- Lower body and landing feet of a 17 g indoor camera quadcopter. Datum: table, under the craft's centre; z up, nose toward -y; mm.
- Circuit board: underside z 12.5, 0.8 thick. Its edge: concave 14 radius flanks, 10.3 from centre; 4.45 round each motor axis, 4.65 at the outer tips, over lamps. At the nose a notch 10.7 wide, back to y -8.85, makes room for the camera's housing.
- Four motors, 6 diameter x 12, axes (±16, ±16), lower ends z 5.8. Two 0.4 leads leave each on its inner side. Lift 0.09 N each.
- Propellers: anticlockwise from above at (16, 16) and (-16, -16), marked with two pips; clockwise at the other two, marked with one. The same pips under each motor show which belongs there.
- Cell: 17.9 (x) x 17.5 x 8.5, centred, top z 11.35; needs air.
- Camera: 4.4 barrel, axis z 12.9, y -13.6 to -10.9; behind it a 4.8 square holder, 1.1 deep.
- Charging socket: 4 wide, 2.9 below the board, mouth x -10.4; takes side pull.
- Cover: 0.6 high lips on the board, reaching 5 from each motor axis; screw pilots at (±10.8, ±10.8).
- Screws: four, 1.2 x 7, from below; heads 2.3 diameter, 1 high.
- Falls 1 m onto hard floors.
- 100,000 a year.

One piece has to hold the cell, four motors and half the camera, so I mould it in ABS with walls of about 0.95 mm and about 1° of draft on most faces.

The belly is 20 x 19.6 mm outside, which leaves about 0.1 mm each side of the cell at its floor. Vents open that floor. Each motor stands on a 0.95 mm crossbar between two foot prongs. Its 6.1 mm seat has three ribs at 5.9 mm that crush onto the can, and a channel on the inner side takes the leads.

Round each board tip runs a bumper. Its bar has an inner radius of 4.7 mm, so it catches the cover's 5 mm lip by 0.3 mm. The window under the bar lets the tool shut off without a slide, and leaves 0.35 mm over the lip. Sloping notches let the lamps shine out. The screw heads sit in wells under the arms. The socket's notch has 0.05 to 0.08 mm of play on each side, so its cheeks take the plug's pull.

CAD program (CadQuery, mm):

```python
"""Lower shell."""

import math
import cadquery as cq

MOTOR_XY = 16
ARM = MOTOR_XY * math.sqrt(2)
SEAM = 12.9  # middle of the flight board, and axis of the lens
BOARD_T = 0.8
BOARD_UNDER, BOARD_TOP = SEAM - BOARD_T / 2, SEAM + BOARD_T / 2
WALL = 0.95
DRAFT = 1
WAIST = 10.3  # centre to the deepest point of each flank
FLANK_R = 14
STAR_R = 21.5  # the arms end inside the pods
BLEND_R, BLEND_SINK = 1.5, 0.02  # between pod and arm, on both shells and the board; its edges end just under their faces
POD_R = 4.45
LIP_H = 0.6
LATCH_ROOM = 0.35  # over the lip: the bar dips as it is spread, and must still clear the lip to spring back
NOSE_R, NOSE_Y, NOSE_EDGE_R = 3.5, -13.1, 1
PAD_W, PAD_Y, PAD_BACK_Y = 7.5, -11.4, -9
PAD_DOWN, PAD_CORNER_R = 3.6, 0.3
TONGUE_W = 10.2  # beside the nose the two shells meet, in a notch of the board
UNDER_Z, UNDER_R = 8.7, 2.4  # underside of the arms, and its round edge
BELLY_W, BELLY_L, BELLY_Z = 20, 19.6, 1.9
BELLY_CORNER_R, BELLY_EDGE_R = 1.3, 0.6
VENT, VENT_PITCH, VENT_R = 3.4, 6, 0.9
SLOT_W, SLOT_L, SLOT_X, SLOT_Y = 1.6, 2.8, 7.5, 7
BULGE_Z, CUP_Z = 9.1, 5.8
CUP_R, BULGE_R, RIB_R = 3.93, 4.25, 4.05
FOOT_R, FOOT_IN, FOOT_W, FOOT_TOE_R = 3.6, 2.6, 2.5, 0.6
FOOT_TAPER = 1.5
BAR_Z, BAR_R = 4.85, 0.4  # the crossbar under the motor, and its blend into the prongs
DUCT_REACH, DUCT_W = 5.1, 4  # channel for the motor's leads, with a full wall
BUMPER_IN, BUMPER_TOP, BUMPER_ROOT_Z = 4.7, 15.5, 10.4
BUMPER_OUT = BUMPER_IN + WALL
BUMPER_ANGLE, WINDOW_ANGLE, WINDOW_Z = 55, 43, BOARD_TOP + LIP_H + LATCH_ROOM
RAMP_W, RAMP_H = 0.4, 0.7  # the bar's lead-in, on which the lip spreads it
LED_NOTCH_W, LED_NOTCH_H, LED_NOTCH_SLOPE = 4.8, 1.5, 15  # its floor falls outward, to let the light out
SOCKET_PLAY = 0.05  # cheeks and sill of the notch take the plug's side pull
SCREW_XY = 10.8
SCREW_SEAT_Z, SCREW_CLEAR_D, SCREW_WELL_D = 9.8, 1.5, 2.6
BOSS_FOOT_D = 5.4
MOTOR_SEAT_D = 6.1
MOTOR_GRIP_D, CRUSH_RIB_R = 5.9, 0.5  # three crush ribs in each cup
PIP_D = 0.7
PIP_H = 0.15
PIP_PITCH = 1.1
ROTORS = [("rear left", 1, 55), ("rear right", -1, 143), ("front right", 1, 38), ("front left", -1, 81)]  # anticlockwise round the craft: name, propeller's hand (1 anticlockwise, -1 clockwise, from above), and an angle not used here
LENS_Y = -13.6
BARREL_D = 4.4
HOLDER_W, HOLDER_Y, HOLDER_L, HOLDER_R = 4.8, -10.9, 0.8, 0.5
NECK_W = 3
FLEX_T = 0.1
STIFFENER_T = 0.2
CAMERA_BACK_Y = HOLDER_Y + HOLDER_L + FLEX_T + STIFFENER_T
CAMERA_PLAY, LEAD_IN = 0.05, 0.3  # round the holder
BARREL_PLAY, CAMERA_CRUSH, CAMERA_RIB_R, CAMERA_RIB_ANGLE = 0.1, 0.04, 0.4, 35  # two ribs in each half of the nose squeeze the barrel when the shells close
SOCKET_W = 4
SOCKET_H = 2.9
SLOPE = math.tan(math.radians(DRAFT))


def pods():
    return cq.Workplane().polarArray(ARM, 45, 360, 4)


def screw_places():
    return cq.Workplane().rarray(2 * SCREW_XY, 2 * SCREW_XY, 2, 2)


def placed(part, places):
    """A copy of the part at each of the places."""
    return places.eachpoint(lambda at: part.val().moved(at), True)


def turned(points, rounds=()):
    """A solid of revolution about z through (radius, height) points; rounds: (index of a point, radius)."""
    section = cq.Sketch().polygon([*points, points[0]])
    for index, radius in rounds:
        corner = cq.selectors.NearestToPointSelector((*points[index], 0))
        section = section.reset().vertices(corner).fillet(radius)
    return cq.Workplane("XZ").placeSketch(section).revolve(360, (0, 0, 0), (0, 1, 0))


def tapered(width, length, z0, z1, at=(0, 0), radius=0, taper=DRAFT):
    """A block that has this size at z0 and narrows toward z1."""
    section = cq.Sketch().rect(width, length)
    if radius:
        section = section.vertices().fillet(radius)
    return cq.Workplane(origin=(*at, z0)).placeSketch(section).extrude(z1 - z0, taper=taper)


def sector(points, half_angle, corner_r):
    """A ring section (radius, height) swept to both sides of +x, with its two upper corners rounded."""
    return (
        cq.Workplane("XZ")
        .polyline(points)
        .close()
        .revolve(2 * half_angle, (0, 0, 0), (0, 1, 0))
        .rotate((0, 0, 0), (0, 0, 1), -half_angle)
        .edges("%LINE and >Z")
        .fillet(corner_r)
    )


def pod_blends(rows):
    """The blends on both sides of a pod, lofted through rows of (height, pod's radius, flank's axis from the centre, flank's radius, blend's radius)."""
    sections = []
    for z, pod_r, flank_at, flank_r, radius in rows:
        axis = cq.Vector(flank_at * math.cos(math.radians(45)) - ARM, flank_at * math.sin(math.radians(45)), 0)
        to_pod, to_axis = pod_r - BLEND_SINK + radius, flank_r + BLEND_SINK - radius
        angle = math.atan2(axis.y, axis.x) + math.acos((to_pod ** 2 + axis.Length ** 2 - to_axis ** 2) / (2 * to_pod * axis.Length))
        centre = cq.Vector(math.cos(angle), math.sin(angle), 0) * to_pod
        inward, outward = centre.normalized() * -1, (centre - axis).normalized()
        start, middle, end = [centre + way.normalized() * radius for way in (inward, inward + outward, outward)]
        sections.append(
            cq.Workplane(origin=(0, 0, z))
            .moveTo(start.x, start.y)
            .threePointArc((middle.x, middle.y), (end.x, end.y))
            .lineTo(end.x + outward.x / 2, end.y + outward.y / 2)
            .lineTo(start.x + inward.x / 2, start.y + inward.y / 2)
            .close()
            .val()
        )
    return cq.Workplane(obj=cq.Solid.makeLoft(sections)).mirror("XZ", union=True)


def hull(inset=0.0):
    """The four-armed body of the lower shell with its belly, or the room that lies inset inside it."""
    top, under, edge = BOARD_UNDER + (1 if inset else 0), UNDER_Z + inset, UNDER_R - inset
    flank = FLANK_R + inset
    scoop = turned([(0, top + 1), (flank - (top + 1 - BOARD_UNDER) * SLOPE, top + 1), (flank + (BOARD_UNDER - under) * SLOPE, under),
                    (flank + UNDER_R + 0.3, under), (flank + UNDER_R + 0.3, under - 1), (0, under - 1)], [(2, edge)])
    return (
        cq.Workplane(origin=(0, 0, under))
        .circle(STAR_R)
        .extrude(top - under)
        .cut(placed(scoop, cq.Workplane().polarArray(WAIST + FLANK_R, 0, 360, 4)))
        .union(belly(inset))
    )


def belly(inset=0.0):
    top = UNDER_Z + UNDER_R + 0.4
    grow = 2 * (top - BELLY_Z) * SLOPE - 2 * inset
    box = tapered(BELLY_W + grow, BELLY_L + grow, top, BELLY_Z + inset, radius=BELLY_CORNER_R + grow / 2)
    return box.faces("<Z").edges().fillet(BELLY_EDGE_R / 2 if inset else BELLY_EDGE_R)


def nose_half():
    """Half of the camera's nose with its square pad and the tongue beside it."""
    nose = (
        cq.Workplane(origin=(0, 0, SEAM))
        .moveTo(0, NOSE_Y)
        .lineTo(NOSE_R - NOSE_EDGE_R, NOSE_Y)
        .tangentArcPoint((NOSE_R, NOSE_Y + NOSE_EDGE_R), relative=False)
        .lineTo(NOSE_R, PAD_Y + 0.5)
        .lineTo(0, PAD_Y + 0.5)
        .close()
        .revolve(180, (0, 0, 0), (0, 1, 0))
    )
    pad = tapered(PAD_W, PAD_BACK_Y - PAD_Y, SEAM, SEAM - PAD_DOWN, (0, (PAD_Y + PAD_BACK_Y) / 2), PAD_CORNER_R)
    tongue = (
        cq.Workplane(origin=(0, -WAIST - FLANK_R, SEAM))
        .circle(FLANK_R + WALL)
        .circle(FLANK_R)
        .extrude(-BOARD_T / 2)
        .intersect(cq.Workplane(origin=(0, -WAIST, SEAM)).box(TONGUE_W, 6, 2 * BOARD_T))
    )
    return nose.union(pad).union(tongue)


def camera_seat():
    """Half of the bore with its crush ribs, and of the holder's pocket, whose two shoulders take a knock on the lens by the holder's rim."""
    side, length, middle = HOLDER_W + 2 * CAMERA_PLAY, CAMERA_BACK_Y - HOLDER_Y + 2 * CAMERA_PLAY, (0, (HOLDER_Y + CAMERA_BACK_Y) / 2)
    bore = cq.Workplane("XZ", origin=(0, HOLDER_Y, SEAM)).circle(BARREL_D / 2 + BARREL_PLAY).extrude(HOLDER_Y - LENS_Y)
    ribs = (
        cq.Workplane("XZ", origin=(0, HOLDER_Y, SEAM))
        .polarArray(BARREL_D / 2 - CAMERA_CRUSH + CAMERA_RIB_R, -90 - CAMERA_RIB_ANGLE, 2 * CAMERA_RIB_ANGLE, 2)
        .circle(CAMERA_RIB_R)
        .extrude(HOLDER_Y - NOSE_Y - 0.5)
    )
    pocket = (
        tapered(side + 0.05, length + 0.05, SEAM, SEAM - side / 2, middle, taper=DRAFT / 2)
        .edges("|Y and <Z")
        .fillet(HOLDER_R - 0.1)
    )
    lead_in = tapered(side + LEAD_IN + 0.05, length + LEAD_IN + 0.05, SEAM, SEAM - 2 * LEAD_IN, middle, taper=20)
    front, back, roof = middle[1], PAD_BACK_Y + 0.3, SEAM - (side / 2 - 0.1)
    neck = (  # between the shoulders
        cq.Workplane("YZ")
        .polyline([(front, SEAM), (back, SEAM), (back, roof), (front, roof)])
        .close()
        .extrude(NECK_W / 2 + 0.2, both=True)
    )
    return bore.cut(ribs).union(pocket).union(lead_in).union(neck)


def bumper():
    """The loop round a tip of the board, which latches the canopy's lip."""
    inner, outer = POD_R - 0.5, BUMPER_OUT + 0.5
    loop = turned([(inner, BUMPER_ROOT_Z - 0.3), (BUMPER_OUT, BOARD_UNDER), (BUMPER_OUT - 0.03, BUMPER_TOP), (BUMPER_IN + RAMP_W, BUMPER_TOP),
                   (BUMPER_IN, BUMPER_TOP - RAMP_H), (BUMPER_IN - 0.03, BOARD_UNDER - 0.1), (inner, BOARD_UNDER - 0.1)])
    reach = sector([(inner - 0.3, BULGE_Z), (outer, BULGE_Z), (outer, BUMPER_TOP), (inner - 0.3, BUMPER_TOP)], BUMPER_ANGLE, 0.8)
    return loop.intersect(reach).cut(bumper_window())


def bumper_window():
    return sector([(POD_R - 1, BULGE_Z), (BUMPER_OUT + 1.5, BULGE_Z), (BUMPER_OUT + 1.5, WINDOW_Z), (POD_R - 1, WINDOW_Z)], WINDOW_ANGLE, 0.4)


def feet():
    """Two prongs that stand across the arm and run up the cup as ribs, and between them the crossbar that the motor stands on."""
    rise = BULGE_Z + 0.5
    spread = rise * math.tan(math.radians(FOOT_TAPER))
    side = (
        cq.Sketch()
        .polygon([(-FOOT_W / 2, 0), (FOOT_W / 2, 0), (FOOT_W / 2 + spread, rise), (-FOOT_W / 2 - spread, rise), (-FOOT_W / 2, 0)])
        .vertices("<Y")
        .fillet(FOOT_TOE_R)
    )
    prongs = cq.Workplane("XZ").placeSketch(side).extrude(POD_R, both=True)
    return prongs.intersect(
        turned([(FOOT_IN, 0), (FOOT_R, 0), (RIB_R, CUP_Z - 0.3), (RIB_R + 0.1, rise), (0, rise), (0, BAR_Z), (FOOT_IN - BAR_Z * SLOPE, BAR_Z)],
               [(0, 0.3), (1, 0.4), (6, BAR_R)])
    )


def lower_pod():
    return (
        cq.Workplane("XZ")
        .moveTo(POD_R, BOARD_UNDER)
        .lineTo(POD_R - 0.04, BUMPER_ROOT_Z)
        .tangentArcPoint((BULGE_R, BULGE_Z), relative=False)
        .lineTo(CUP_R + 0.05, BULGE_Z)
        .lineTo(CUP_R, CUP_Z)
        .lineTo(0, CUP_Z)
        .lineTo(0, BOARD_UNDER)
        .close()
        .revolve(360, (0, 0, 0), (0, 1, 0))
        .union(feet())
        .union(tapered(DUCT_REACH, DUCT_W, BULGE_Z + 0.4, CUP_Z, (-DUCT_REACH / 2, 0), 1.35))
        .union(bumper())
    )


def lower_blends():
    """Down the flank, and dying out along the arm's round edge."""
    rows = []
    for depth, drop, radius in ((0, 0, BLEND_R), (1, 0.02, BLEND_R), (1.7, 0.03, BLEND_R), (2.3, 0.05, 1.2), (2.9, 0.11, 0.5)):
        into_round = max(0, depth - (BOARD_UNDER - UNDER_Z - UNDER_R))
        flank = FLANK_R + depth * SLOPE + UNDER_R - math.sqrt(UNDER_R ** 2 - into_round ** 2)
        rows.append((BOARD_UNDER - depth, POD_R - drop, WAIST + FLANK_R, flank, radius))
    return pod_blends(rows)


def cup_bore():
    """The motor's seat with its crush ribs and a funnel above it, and the channel for its leads."""
    seat, reach = MOTOR_SEAT_D / 2, DUCT_REACH - WALL
    bore = turned([(0, CUP_Z), (seat - 0.03, CUP_Z), (seat, BULGE_Z + 0.6), (POD_R - WALL - 0.1, BULGE_Z + 1.8), (POD_R - WALL, BOARD_UNDER + 0.2), (0, BOARD_UNDER + 0.2)])
    channel = tapered(reach, DUCT_W - 2 * WALL, BULGE_Z + 2, CUP_Z, (-reach / 2, 0), 0.5, 0.6)
    rib = turned([(0, CUP_Z), (CRUSH_RIB_R, CUP_Z), (CRUSH_RIB_R, BULGE_Z - 0.3), (CRUSH_RIB_R / 2, BULGE_Z + 0.4), (0, BULGE_Z + 0.4)])
    return bore.union(channel).cut(placed(rib, cq.Workplane().polarArray(MOTOR_GRIP_D / 2 + CRUSH_RIB_R, 0, 360, 3)))


def led_notch():
    outline = cq.Workplane("YZ", origin=(POD_R + 0.05, 0, BOARD_UNDER)).rect(LED_NOTCH_W, 2 * LED_NOTCH_H).val()
    outline = outline.fillet2D(0.7, outline.Vertices())
    slope = math.radians(LED_NOTCH_SLOPE)
    inward = cq.Vector(-math.cos(slope), 0, math.sin(slope)) * (POD_R / 2 + 0.3)
    return cq.Workplane(obj=cq.Solid.extrudeLinear(outline, [], inward))


def socket_notch():
    width, at = SOCKET_W + 2 * SOCKET_PLAY + 0.05, (-WAIST + 0.5, 0)
    notch = tapered(3, width, BOARD_UNDER, BOARD_UNDER - SOCKET_H - SOCKET_PLAY, at, taper=DRAFT / 2)
    return notch.union(tapered(3, width + LEAD_IN, BOARD_UNDER, BOARD_UNDER - 2 * LEAD_IN, at, taper=20))


def belly_vents():
    floor = cq.Workplane(origin=(0, 0, BELLY_Z))
    vents = floor.rarray(VENT_PITCH, VENT_PITCH, 2, 2).rect(VENT, VENT).extrude(WALL).edges("|Z").fillet(VENT_R)
    floor = cq.Workplane(origin=(0, 0, BELLY_Z))
    side_slots = floor.rarray(2 * SLOT_X, VENT_PITCH, 2, 2).rect(SLOT_W, SLOT_L).extrude(WALL).edges("|Z").fillet(0.5)
    floor = cq.Workplane(origin=(0, 0, BELLY_Z))
    end_slots = floor.rarray(VENT_PITCH, 2 * SLOT_Y, 2, 2).rect(SLOT_L, SLOT_W).extrude(WALL).edges("|Z").fillet(0.5)
    return vents.union(side_slots).union(end_slots)


def pips(hand):
    return 2 if hand > 0 else 1


seat_top = SCREW_SEAT_Z + WALL
shell = (
    hull()
    .union(placed(lower_pod(), pods()))
    .union(placed(lower_blends(), pods()))
    .cut(hull(WALL))
)

# screw bosses
boss = turned([(0, UNDER_Z), (BOSS_FOOT_D / 2, UNDER_Z), (BOSS_FOOT_D / 2 - 0.05, seat_top), (SCREW_CLEAR_D / 2 + WALL + 0.03, seat_top), (SCREW_CLEAR_D / 2 + WALL, BOARD_UNDER), (0, BOARD_UNDER)])
shell = shell.union(placed(boss, screw_places()).combine().intersect(hull(WALL / 2)))

shell = (
    shell.cut(placed(cup_bore(), pods()))
    .cut(placed(led_notch(), pods()))
    .union(nose_half())
    .cut(camera_seat())
    .cut(socket_notch())
    .cut(belly_vents())
)

pip = turned([(0, BAR_Z - PIP_H), (PIP_D / 2 - 0.1, BAR_Z - PIP_H), (PIP_D / 2, BAR_Z), (0, BAR_Z)])
for pod, (_, hand, _) in zip(pods().vals(), ROTORS):
    shell = shell.union(placed(pip, cq.Workplane(cq.Plane(pod)).rarray(1, PIP_PITCH, 1, pips(hand))))

# wells for the heads
well = turned([(0, UNDER_Z - 0.5), (SCREW_WELL_D / 2 + 0.04, UNDER_Z - 0.5), (SCREW_WELL_D / 2, SCREW_SEAT_Z), (SCREW_CLEAR_D / 2, SCREW_SEAT_Z), (SCREW_CLEAR_D / 2, BOARD_UNDER), (0, BOARD_UNDER)])
shell = shell.cut(placed(well, screw_places()))

result = shell
```
